Two upright tubes carry the screen of a service robot. Each needs a foot inside it that ties it to the deck plate.

Datum: deck's top face, midway between the two deck holes of one tube.

- Tube: 20 x 40 mm outside, 2 mm wall, so 16 x 36 mm inside. The inner face of its outboard wall is 7.5 mm from the line of the deck holes.
- Deck: 5 mm steel with two 6.6 mm holes 20 mm apart along the tube's long side, reached from below.
- The outboard wall has two 5.5 mm holes, 20 mm apart and 34 mm up. A 2.5 mm bracket lies outside it.
- The tube is free inside up to 80 mm.
- Load: 29 N·m fore and aft, from a 50 N push at the screen's top shared by two tubes.
- 1,600 a year, indoors.

The foot is a block that takes screws from two directions. Sawn 15 x 35 mm aluminium bar gives that with no milling, and one jig places all the holes.

The section is 1 mm smaller than the tube's inside each way, so the tube drops over it easily. The side screws then draw the outboard wall flat against the block, whose face lies exactly 7.5 mm from the deck holes.

Two M6 threads enter from below, 15 mm deep. If the foot rocks about its edge, the far screw has a 27.5 mm lever: 29 N·m / 27.5 mm is about 1.1 kN, which M6 in aluminium carries.

Two M5 threads cross the block 34 mm up. The M6 core holes end at 19 mm, so 12.5 mm of solid metal stays between the two sets. A height of 45 mm leaves 8.5 mm above the cross holes.

CAD program (OpenSCAD, mm):

```openscad
// Mast foot. It stands inside a tube, screwed down to the deck; the outside bracket's screws draw the tube against it.

$fn = 96;
eps = 0.01;

FAR = 2000;
PLATE_T = 5;
UPPER_Z = 189;
DECK = UPPER_Z + PLATE_T;
MAST_Y = -38;
MAST_D = 40;
MAST_ROWS = [MAST_Y - MAST_D / 4, MAST_Y + MAST_D / 4];
FOOT_W = 15;
FOOT_D = 35;
FOOT_H = 45;
FOOT_SCREW_Z = DECK + 34;
FOOT_SCREWS = [for (y = MAST_ROWS) [y, FOOT_SCREW_Z]];

// Round holes through both sides of the XY plane.
module holes(points, d, depth = FAR) {
    for (p = points)
        translate(p) cylinder(d = d, h = 2 * depth, center = true);
}

PROFILE_TAP = 15;

module foot() {
    difference() {
        translate([-FOOT_W / 2, -FOOT_D / 2, 0])
            cube([FOOT_W, FOOT_D, FOOT_H]);
        for (y = MAST_ROWS)
            translate([0, y - MAST_Y, -eps]) {
                cylinder(r = 3, h = PROFILE_TAP + eps);
                cylinder(r = 2.5, h = PROFILE_TAP + 4 + eps);
            }
        rotate([90, 0, 90])
            holes([for (s = FOOT_SCREWS) [s[0] - MAST_Y, s[1] - DECK]], 5);
    }
}

foot();
```
